A ball joint is locked by a screw from the side, and we need the piece that turns its push into lift. Heights are from the joint's flat floor, distances from its vertical axis.

The M6 screw lies 5.2 mm up and pushes toward the axis with 1.7 kN; its flat tip is 4.8 mm across. Its nut ends 8.1 mm from the axis. Your piece slides on the aluminium floor, between guides 12.2 mm apart and under a roof 11.7 mm up. It must raise a moulded seat by a few tenths of a millimetre with at least 0.9 kN. The seat's underside will be given your slope.

All faces are greased, friction about 0.15, but grease dries in time. When the screw is backed off, the load must free the joint unaided. 50,000 a year.

The slope decides whether this works. At 30 degrees it would lift strongly, but it would stick once friction reached 0.27, which dry faces can do. At 60 degrees it would lift with only about 0.6 kN. At 45 degrees the lift is 1.7/(tan 53.5° + 0.15) = 1.1 kN, and it frees itself up to a friction of 0.41.

The block is 11.5 mm long, 11.6 wide and 9.7 high, which leaves 0.3 mm to each guide. Its back stands 6.5 mm from the axis, clear of the nut, and is tall enough to take the whole tip of the screw. The nose is 1.7 mm high, so it doesn't end in a feather edge.

The screw's tip presses with about 90 MPa, so I use sintered steel, hardened to 45 HRC and blackened. It has one outline throughout, so it is pressed across its width, with the die forming ramp and sole. The edges are rounded 0.5 mm.

The model, in OpenSCAD:

```openscad
// Wedge. Here z = 0 lies 8.8 mm below the joint's floor, on the joint's axis, and the screw comes from +x.

$fn = 96;

FLOOR = 8.8;
WEDGE_W = 11.6;
WEDGE_BACK = 6.5;
WEDGE_NOSE = -5;
WEDGE_TIP = 1.7;
WEDGE_H = 9.7;
RAMP = 45;
WEDGE_FILLET = 0.5;

function ramp_z(x) = FLOOR + WEDGE_TIP + (x - WEDGE_NOSE) * tan(RAMP);

// The stud pushes on its back, and its greased ramp lifts the ball cup; it is too steep to lock itself
top = FLOOR + WEDGE_H;
crest = WEDGE_NOSE + (WEDGE_H - WEDGE_TIP) / tan(RAMP);

module wedge() {
    rotate([90, 0, 0])
        linear_extrude(height = WEDGE_W, center = true)
            offset(r = WEDGE_FILLET)
                offset(delta = -WEDGE_FILLET)
                    polygon([
                        [WEDGE_NOSE, FLOOR],
                        [WEDGE_BACK, FLOOR],
                        [WEDGE_BACK, top],
                        [crest, top],
                        [WEDGE_NOSE, ramp_z(WEDGE_NOSE)],
                    ]);
}

wedge();
```
